At the top of a walking machine's shank, this piece carries the knee hinge, which swings from straight to 90 degrees. Take the knee axis as datum. The thigh's 24 mm wide tongue turns on two bushes, 25.8 mm over their flanges, held by an M5 × 35 cap screw along the axis; the thigh leaves a 27 mm radius free beside the tongue. When folded, the tongue lands on a 3 mm rubber pad whose underside is 21 mm below the axis.

The shank is a square tube, 30 mm outside and 27 mm inside, centred 14 mm ahead of the axis and starting 65 mm below it. A stop plate lies on the front face, 29 mm ahead, with M5 screws from the front at 50 and 83 mm below the axis and one from the rear at 30 mm. Another M5 screw holds the tube from the rear at 95 mm. The plate brings in 30 N m at each step. Eight are made a year.

The tongue keeps 0.2 mm of end play between the bush flanges, but the fork must grip the bushes without any, and yet the thigh has to slip in. The slot is therefore 25.9 mm wide, 0.1 mm over the bushes, and the axle screw draws the cheeks in by that much. At 40 mm overall each cheek is 7 mm thick: one is the thread for the M5 screw, the other sinks its head flush. The cheeks are rounded at 26 mm radius, 1 mm inside the free space, and their rims have a lead-in.

The slot floor lies 21 mm down to seat the rubber pad. Below it the body narrows to the 30 mm tube, with 20 mm blends, and ends in a 26.75 mm square spigot, 40 mm long. A 16 mm core lightens it and still leaves 5.4 mm of wall for the M5 threads.

The screw from the rear gets a 9 mm access hole and bears on 5 mm of front wall. Milling from 6061-T6 gives slot, axle hole and spigot in true relation.

The part in FreeCAD (millimetres):

```python
"""Knee fork."""

import FreeCAD as App
import Part
from FreeCAD import Vector
from math import acos, atan2, cos, degrees, hypot, radians, sin

CLEAR = {3: 3.4, 4: 4.5, 5: 5.5, 6: 6.6}
LEAD, FINE_LEAD = 0.4, 0.3  # lead-in of the cheeks' rims, and of the axle hole
PLAY = 0.1
END_PLAY = 0.2
KNEE_BACK = 14  # the knee axis lies behind the middle of the leg
TUBE = 30
SHANK_WALL = 1.5  # a thin wall keeps the shank light
SPIGOT_PLAY, SPIGOT_R, SPIGOT_LEAD = 0.25, 2, 1  # room for the scatter of extruded tube
CLAMP_HEAD = 9
FRONT, REAR = -KNEE_BACK - TUBE / 2, -KNEE_BACK + TUBE / 2
TONGUE_W = 24
FORK_SPIGOT = 40
FORK_CORE = 16
KNEE_SCREW = 5  # axle, plate and tube
FORK_R, FORK_W, FORK_WAIST, FORK_END = 26, 40, -26, -65
FORK_BLEND, FORK_NECK = 20, (8, 6)  # radius into the neck; the neck stays square so far, seen from the front and the side
BUSH_L = (TONGUE_W + END_PLAY) / 2
AXLE_HOLE = 5.1
BUSH_FLANGE_T = 0.8
SLOT_W, SLOT_FLOOR = 2 * (BUSH_L + BUSH_FLANGE_T) + PLAY, 21  # the axle screw draws the cheeks in by this play
SLOT_MOUTH = 150  # degrees of each cheek's rim that have a lead-in
AXLE_HEAD_D, AXLE_HEAD_T = 9.5, 5
FORK_SCREW_Z = -95  # at the rear
PLATE_SCREWS_Z = (-50, -83)
TIE_Z, TIE_WALL = -30, 5  # a third screw, from the rear, keeps the plate from springing


def polar(centre, r, angle):
    return centre[0] + r * cos(radians(angle)), centre[1] + r * sin(radians(angle))


def touch(point, centre, r, side):
    """Where a line from point touches a circle; side is 1 or -1."""
    dx, dy = point[0] - centre[0], point[1] - centre[1]
    return polar(centre, r, degrees(atan2(dy, dx) + side * acos(r / hypot(dx, dy))))


def round_at(solid, points, r):
    """Rounds the edges that have their middle at one of the points."""
    edges = [e for e in solid.Edges if any((e.CenterOfMass - q).Length < 0.01 for q in points)]
    return solid.makeFillet(r, edges)


def mirrored(*half):
    """A face in the front view (u = x, v = z) that is alike on both sides of u = 0."""
    corners = [*half, *[(-u, v) for u, v in reversed(half)]]
    return Part.Face(Part.makePolygon([Vector(u, 0, v) for u, v in corners + corners[:1]]))


def hole(part, at, along, d, depth, lead=0):
    """Takes a round hole out of the part."""
    part = part.cut(Part.makeCylinder(d / 2, depth, Vector(*at), along))
    if lead:
        part = part.cut(Part.makeCone(d / 2 + lead, d / 2, lead, Vector(*at), along))
    return part


def spigot(y, z, length, wall):
    """The square end that goes into a leg tube; a negative length points down."""
    side = TUBE - 2 * wall - SPIGOT_PLAY
    s = Part.makeBox(side, side, abs(length), Vector(-side / 2, y - side / 2, min(z, z + length)))
    s = s.makeFillet(SPIGOT_R, [e for e in s.Edges if abs(e.CenterOfMass.z - z - length / 2) < 0.01])
    return s.makeChamfer(SPIGOT_LEAD, [e for e in s.Edges if abs(e.CenterOfMass.z - z - length) < 0.01])


X, Y, Z = Vector(1, 0, 0), Vector(0, 1, 0), Vector(0, 0, 1)
FORK_ROOM = FORK_R + 1
FORK_FLANK = [(FORK_W / 2, FORK_WAIST), (TUBE / 2, FORK_END + FORK_NECK[0]), (TUBE / 2, FORK_END)]

# side view: u = y, v = z
front, rear = (FRONT, -FORK_ROOM), (REAR, FORK_END + FORK_NECK[1])
rim_rear, rim_front = touch(rear, (0, 0), FORK_R, 1), touch(front, (0, 0), FORK_R, -1)
corners = [Vector(-FORK_W / 2, u, v) for u, v in
           (rim_rear, rear, (REAR, FORK_END), (FRONT, FORK_END), front, rim_front)]
rim = Part.Arc(corners[-1], Vector(-FORK_W / 2, 0, FORK_R), corners[0]).toShape()
p = Part.Face(Part.Wire(Part.makePolygon(corners).Edges + [rim])).extrude(X * FORK_W)
p = round_at(p, [Vector(0, *rear)], FORK_BLEND)

# front view
flanks = mirrored((FORK_W / 2, 2 * FORK_R), *FORK_FLANK)
flanks = flanks.translated(Y * (-2 * FORK_R)).extrude(Y * (4 * FORK_R))
flanks = round_at(flanks, [Vector(x, 0, FORK_END + FORK_NECK[0]) for x in (-TUBE / 2, TUBE / 2)], FORK_BLEND)
p = p.common(flanks)

p = p.cut(Part.makeBox(SLOT_W, 4 * FORK_R, 2 * FORK_R, Vector(-SLOT_W / 2, -2 * FORK_R, -SLOT_FLOOR)))
mouth = mirrored((SLOT_W / 2 - 1, FORK_R - LEAD - 1), (SLOT_W / 2 + LEAD + 1, FORK_R + 1))
p = p.cut(mouth.rotated(Vector(), X, -SLOT_MOUTH / 2).revolve(Vector(), X, SLOT_MOUTH))
p = p.fuse(spigot(-KNEE_BACK, FORK_END, -FORK_SPIGOT, SHANK_WALL)).removeSplitter()
p = hole(p, (0, -KNEE_BACK, -SLOT_FLOOR), -Z, FORK_CORE, FORK_SPIGOT - FORK_END)
p = hole(p, (-FORK_W / 2, 0, 0), X, AXLE_HEAD_D, AXLE_HEAD_T)
p = hole(p, (-FORK_W / 2 + AXLE_HEAD_T, 0, 0), X, AXLE_HOLE, FORK_W / 2, FINE_LEAD)
p = hole(p, (FORK_W / 2, 0, 0), -X, KNEE_SCREW, FORK_W / 2)
for z in PLATE_SCREWS_Z:
    p = hole(p, (0, FRONT, z), Y, KNEE_SCREW, TUBE / 2)
p = hole(p, (0, REAR, FORK_SCREW_Z), -Y, KNEE_SCREW, TUBE / 2)
p = hole(p, (0, FRONT, TIE_Z), Y, CLEAR[KNEE_SCREW], TIE_WALL)
p = hole(p, (0, FRONT + TIE_WALL, TIE_Z), Y, CLAMP_HEAD, 2 * FORK_R)

result = p.removeSplitter()
Part.show(result)
```
